Five levers on a slope mower each swing on a short fixed post: four lift the cutting deck, and one tensions its belts. One post must serve all five.

- It stands on one side only of a steel plate, 5 or 6 mm thick, with a 13 mm hole that can be reached from behind. The plate's face is the datum.
- The lever's hub is 43 mm long, with a flanged plain bush at each end: bore 20 mm, flange 30 mm across and 1.5 mm thick.
- The hub needs about 1 mm of end play in all, and must not come off.
- Worst load: 600 N across the axis, 66 mm from the datum, and 44 N m of tilt in the same plane.
- Slow swinging through up to 80°, in dust and wet.
- 1000 a year. Levers must be removable.

The post is a cantilever, so its foot decides. The load adds up to 600 N × 66 mm + 44 N m = 84 N m. On a 20 mm post with a 12 mm threaded hole that is about 124 MPa, so I take C45.

It is turned from bar with its head in one piece. The running length is 47 mm: 43 for the hub, 3 for two flanges and 1 for play. The diameter of 19.96 mm runs in the 20 mm bushes. The head is 30 mm across, like the flange it holds, and 5 mm thick.

An M12 screw from behind draws the flat foot against the plate. To keep that face closed under 84 N m it must pull with about 24 kN, which an M12 of grade 8.8 does. The thread is 28 mm deep, so a 30 mm screw doesn't bottom through either plate. The post is tumbled and blackened, which leaves its fit unchanged.

With a plain round head, the post can't be held while its screw is turned. At 24 kN and a friction of 0.14 the thread drags it round with about 28 N m, and the foot resists with only about 27, so the pull can't be relied on. The head therefore has two milled flats, 24 mm across and over its full 5 mm, for a spanner. Across them it still reaches 2 mm past the 20 mm bore on each side, so the hub can't come off.

The model, in CadQuery:

```python
"""Pivot post."""

import cadquery as cq

CRANK_Y = 343
BRACKET_Y = 388
PIVOT_D = 20
THRUST_D = 30
THRUST_T = 1.5
PIVOT_PLAY = 0.5
PIVOT_HEAD = 5
PIVOT_FLATS = 24  # across the head, for the spanner that holds the post
PIVOT_TAP = 28
PIVOT_HUB_L = BRACKET_Y - PIVOT_PLAY - THRUST_T - CRANK_Y
CORE = {4: 3.3, 5: 4.2, 6: 5, 8: 6.8, 10: 8.5, 12: 10.2, 16: 14}


def headed_pin(d, length, head, head_t):
    """The outside of a pin whose end bears on z = 0, where a screw draws it tight."""
    r = d / 2 - 0.02
    return [(0, 0), (r - 0.5, 0), (r, 0.5), (r, length), (head / 2, length), (head / 2, length + head_t - 1), (head / 2 - 1, length + head_t), (0, length + head_t)]


outside = headed_pin(PIVOT_D, PIVOT_HUB_L + 2 * (THRUST_T + PIVOT_PLAY), THRUST_D, PIVOT_HEAD)
d = 12
depth = PIVOT_TAP

drilled = depth + d / 2

result = (
    cq.Workplane("XZ")
    .polyline([*outside[1:], (0, drilled + 0.3 * CORE[d]), (CORE[d] / 2, drilled), (CORE[d] / 2, depth), (d / 2, depth), (d / 2, 0)])
    .close()
    .revolve(360, (0, 0, 0), (0, 1, 0))
    .intersect(cq.Workplane("XY").box(PIVOT_FLATS, 2 * THRUST_D, 3 * outside[-1][1]))  # only the head is wider than its flats
)
```
